- Lets the main gear of a fishing reel turn on its shaft while a fish takes line; otherwise the two turn together.
- Datum: the gear's back face, with distances positive into the gear.
- The gear is hardened steel, with a 12.00 mm bore through a 2 mm floor.
- The shaft is ground to 9.95 mm, from −1.3 to 2.8 mm; flats begin beyond that.
- A backing washer lies behind the gear, 1.2 mm thick with a 14.3 mm bore. It has nothing else to centre it. A steel ratchet lies at −1.2 mm.
- In front, the first keyed drag washer is at 3.2 mm.
- Tooth load at full drag: 900 N, radial.
- 10,000 a year, greased, with some salt water.

Two hardened steels would gall here when a fish runs, so a phosphor bronze bush goes between them. It is turned, reamed and parted off in one chucking.

The gear's floor is only 2 mm thick, a short bearing for 900 N. I let the bush stand 0.8 mm out on both sides, so the 10 mm bore is 3.6 mm long and bears 900 / (10 × 3.6) = 25 MPa. It ends exactly where the shaft's flats begin, 0.4 mm short of the first keyed drag washer.

At the back the extra length is a flange of 14 mm diameter. It stops the bush against the gear and centres the backing washer. At 0.8 mm it is thinner than that washer, so it stays 0.4 mm clear of the ratchet and the drag's squeeze passes through the washer alone.

The outside is 12.03 mm for a press fit, with a short taper to start it. The press closes the bore by nearly the same 0.03 mm, since the wall is only 1 mm of bronze in a stiff steel gear. Reamed to 10.00 mm beforehand, it would keep only about 0.02 mm on the shaft. So it is reamed to 9.9 mm in the lathe and to 10.00 mm once it sits in the gear, which leaves 0.05 mm for running.

The model, in CadQuery:

```python
"""Gear bush. The gear turns on it when the drag slips; its flange centres the backing washer."""

import cadquery as cq

PRESS = 0.03
GEAR_FLOOR = 2
GEAR_BUSH_D, GEAR_BUSH_BORE, GEAR_BUSH_FLANGE_D, GEAR_BUSH_PROUD = 12, 10, 14, 0.8


def solid(outline, bore=0):
    """Closes a turned outline along the axis or along a bore."""
    return [(bore / 2, outline[0][1]), *outline, (bore / 2, outline[-1][1])]


def gear_bush_outline():
    seat, flange, end = (GEAR_BUSH_D + PRESS) / 2, GEAR_BUSH_FLANGE_D / 2, GEAR_FLOOR + GEAR_BUSH_PROUD
    return [(flange, -GEAR_BUSH_PROUD), (flange, 0), (seat, 0), (seat, end - 0.5), (seat - 0.15, end)]


result = (
    cq.Workplane("XZ")
    .polyline(solid(gear_bush_outline(), GEAR_BUSH_BORE))
    .close()
    .revolve(360, (0, 0, 0), (0, 1, 0))
)
```
